A potentiometer reads the angle of a servo's output shaft, and this part joins the two. Any play between them becomes an error in position. The output shaft ends in a socket 4.0 mm across and 3 mm deep, with a 0.3 mm chamfer at its mouth and a keyway 1.2 mm wide and 0.9 mm high, open at the lower face and through to the shaft's 5.99 mm outside, which sits in a ball bearing of 6 mm bore. The potentiometer's shaft comes up on the same axis, 2.7 mm into the socket. It is 2 mm across with a flat that leaves 1.5 mm, and the flat must always point toward the keyway. It turns with very little torque, up to 100 degrees each way, and reverses thousands of times a flight. The output shaft, with this part in it, is pushed down blind onto the potentiometer's shaft when the gears are stacked. Make 3,000 a year, with no adjustment at assembly.

Zero play between two shafts that both have tolerances calls for something that gives. I mould the coupling in acetal, a little tight on both shafts, with ribs that crush to fit.

The body is 4.04 mm across and 3 mm long. Six tapered ribs round it stand about 0.1 mm proud at the lower end, so it starts easily and ends tight. The D-shaped hole is 0.02 mm under the potentiometer's shaft, and two more ribs on its flat grow tighter upward, pushing the shaft against the round side.

The key is 1.0 x 0.8 mm in the larger keyway. It only sets the angle; the ribs take up the play. It stops 0.2 mm short of the shaft's outside, clear of the bearing there. A wide cone at the hole's mouth finds the sensor's shaft, which nobody can see at that moment.

The mould parts at the lower face, and its core forms the D hole.

CAD program (FreeCAD, mm):

```python
"""Sensor coupling. Keyed in the output shaft; crush ribs outside and on the flat leave the potentiometer no backlash."""

import FreeCAD as App
import Part
from FreeCAD import Vector

EDGE = 0.2  # chamfer at the top, the key's gap to the shaft's outside, and the lead-in at the hole's mouth
PRESS = 0.02
BEARING_BORE = 6
JOURNAL_D = BEARING_BORE - 0.01
COUPLING_D = 4
COUPLING_L = 3
KEY = (1, 0.8)
CRUSH_RIBS, CRUSH_RIB_R, CRUSH_RIB_SUNK = 6, (0.32, 0.15), 0.2  # tapered, about 0.1 proud at the tight end
POT_SHAFT_D = 2
POT_FLAT = 1.5


def rim_at(shape, z):
    """The outer edges of the flat face at that height."""
    return [e for e in shape.Edges if abs(e.CenterOfMass.z - z) < 0.01]


def flatted(d, across, length):
    """A D shaft, or its hole, with the flat toward +x."""
    beyond_flat = Part.makeBox(d, 2 * d, length, Vector(across - d / 2, -d, 0))
    return Part.makeCylinder(d / 2, length).cut(beyond_flat)


plug = Part.makeCylinder(COUPLING_D / 2 + PRESS, COUPLING_L)
plug = plug.makeChamfer(EDGE, rim_at(plug, COUPLING_L))
key = Part.makeBox(JOURNAL_D / 2 - EDGE, *KEY, Vector(0, -KEY[0] / 2, 0))
plug = plug.fuse(key).removeSplitter()
plug = plug.cut(flatted(POT_SHAFT_D - PRESS, POT_FLAT - PRESS, COUPLING_L))

# The ribs' seams lie buried in the wall
rib = Part.makeCone(*CRUSH_RIB_R, COUPLING_L - EDGE, Vector(CRUSH_RIB_SUNK - COUPLING_D / 2, 0, 0))
ribs = [rib.rotated(Vector(0, 0, 0), Vector(0, 0, 1), (180 + 360 * i) / CRUSH_RIBS) for i in range(CRUSH_RIBS)]
for y in (-POT_SHAFT_D / 4, POT_SHAFT_D / 4):
    ribs.append(Part.makeCone(*CRUSH_RIB_R[::-1], COUPLING_L,
                              Vector(POT_FLAT - POT_SHAFT_D / 2 + CRUSH_RIB_SUNK, y, 0)))
plug = plug.multiFuse(ribs).removeSplitter()

plug = plug.cut(Part.makeCone(POT_SHAFT_D / 2 + EDGE, 2 * EDGE, POT_SHAFT_D / 2 - EDGE))

result = plug.removeSplitter()
Part.show(result)
```
